- Closes the rear of a robot's wrist, clamped between the hollow forearm and an oil-filled gear housing, both 232 mm round. Datum: the wrist axis and the forearm's front face.
- Forearm: centring bore 194 mm, 8 deep.
- Clamping: M10 screws pass through on a 210 mm circle, in two groups of ten, 15° apart, centred on 0° and 180°.
- Gear housing: located by two 8 mm pins, 84 mm from the axis at 0° and 180°.
- On the rear: an 11 kg motor with a pilot of 110 mm, 4 high, and four M8 on a 130 mm circle at 45°. Its 30 mm shaft stands 10 out of the flange, and has its own oil seal.
- Three shafts end here in 25 x 37 x 7 ball bearings, tight on the shafts: one on the axis, hollow, round a 16 mm shaft that plugs into the motor's, two 81 mm out at 90° and 270°. The outer two are driven from the forearm, which must stay free of oil.
- Load: 3,900 N, 0.67 m ahead.
- 400 a year.

The plate has to place three bearings, a motor and two housings on common centres, and keep the oil in front of it. I cast it in ductile iron as a plain disc, turn it, and bore the bearing seats together with the pin holes.

It is 20 mm thick, plus a 193.8 mm spigot 6 high for the forearm. The wrist's moment, 3,900 × 0.67 = 2,600 Nm, only squeezes it between its neighbours.

The bearing seats are 37.01 mm and 7.3 deep: the outer rings slide and have 0.3 of end float, as the inner ones are tight. Behind the two outer seats lie 35 mm seats for oil seals, then 28 mm ports for the drive shafts. The middle seat needs no seal: a 33 mm bore leads on to the motor, whose own seal stops the oil.

The motor's recess is 5 deep, so its 4 mm pilot can't bottom. A 2.8 mm chamfer at its mouth takes an O-ring. The M8 holes are drilled 19.5 deep in 26 mm of iron, so no oil creeps out through the threads.

The part in CadQuery (millimetres):

```python
"""Motor plate."""

import math
import cadquery as cq

EASY, END_FLOAT = 0.01, 0.3  # only one ring of a ball bearing is pressed: the other slides, and has room at its end


def polar(radius, angle):
    return radius * math.cos(math.radians(angle)), radius * math.sin(math.radians(angle))


CENTRE = ((0, 0),)
MOTOR_PILOT, MOTOR_CIRCLE = 110, 130
MOTOR_SCREW, MOTOR_PITCH, MOTOR_DEPTH = 8, 1.25, 17
MOTOR_SPIGOT = 4
SHAFT_SPREAD = 2 * (63 + 18) / 2  # of each outer shaft from the wrist axis
WRIST_SCREWS = tuple(polar(105, side + 15 * k - 67.5) for side in (0, 180) for k in range(10))
WRIST_CLEARANCE = 11
O_RING_CHAMFER = 2.8
WRIST_R = 116
FOREARM_PILOT = 194
PLATE_THICK = 20
PLATE_SPIGOT = 6
PINION_SEAL = (25, 35, 7)
PINION_SPOTS = ((0, SHAFT_SPREAD), (0, -SHAFT_SPREAD))
INPUT_DOWELS = ((84, 0), (-84, 0))
SEAT_D, SEAT_DEPTH = 37 + EASY, 7 + END_FLOAT
PORT_D = 28

spigot_r = (FOREARM_PILOT - 0.2) / 2
pilot_r = MOTOR_PILOT / 2
pilot_end = MOTOR_SPIGOT + 1 - PLATE_SPIGOT
PLATE_OUTSIDE = [
    (spigot_r - 1, -PLATE_SPIGOT),
    (spigot_r, 1 - PLATE_SPIGOT),
    (spigot_r, 0),
    (WRIST_R, 0),
    (WRIST_R, PLATE_THICK - 1),
    (WRIST_R - 1, PLATE_THICK),
]
PLATE_INSIDE = [
    (pilot_r + O_RING_CHAMFER, -PLATE_SPIGOT),
    (pilot_r, O_RING_CHAMFER - PLATE_SPIGOT),
    (pilot_r, pilot_end),
    (33 / 2, pilot_end),
    (33 / 2, PLATE_THICK),
]

plate = (
    cq.Workplane("XZ")
    .polyline(PLATE_OUTSIDE + PLATE_INSIDE[::-1])
    .close()
    .revolve(360, (0, 0), (0, 1))
)

# bearing seats, with a lead-in chamfer
plate = (
    plate.faces(">Z").workplane(origin=(0, 0, PLATE_THICK))
    .pushPoints([*CENTRE, *PINION_SPOTS])
    .hole(SEAT_D, SEAT_DEPTH)
)
plate = (
    plate.faces(">Z").edges("%CIRCLE")
    .filter(lambda e: e.radius() < SEAT_D)
    .chamfer(0.5)
)

# wrist screws and dowels
plate = (
    plate.faces(">Z").workplane(origin=(0, 0, PLATE_THICK))
    .pushPoints(WRIST_SCREWS)
    .hole(WRIST_CLEARANCE, PLATE_THICK)
    .faces(">Z").workplane(origin=(0, 0, PLATE_THICK))
    .pushPoints(INPUT_DOWELS)
    .hole(8, 11)
)

# tapped holes for the motor
plate = (
    plate.faces("<Z").workplane(origin=(0, 0, -PLATE_SPIGOT))
    .polarArray(MOTOR_CIRCLE / 2, 45, 360, 4)
    .hole(MOTOR_SCREW, MOTOR_DEPTH)
    .faces("<Z").workplane(origin=(0, 0, -PLATE_SPIGOT))
    .polarArray(MOTOR_CIRCLE / 2, 45, 360, 4)
    .hole(MOTOR_SCREW - MOTOR_PITCH, MOTOR_DEPTH + 2 * MOTOR_PITCH)
)

# seal seats and ports of the pinions
plate = (
    plate.faces(">Z").workplane(origin=(0, 0, PLATE_THICK))
    .pushPoints(PINION_SPOTS)
    .hole(PINION_SEAL[1], SEAT_DEPTH + PINION_SEAL[2] + 1)
    .faces(">Z").workplane(origin=(0, 0, PLATE_THICK))
    .pushPoints(PINION_SPOTS)
    .hole(PORT_D)
)

result = plate
```
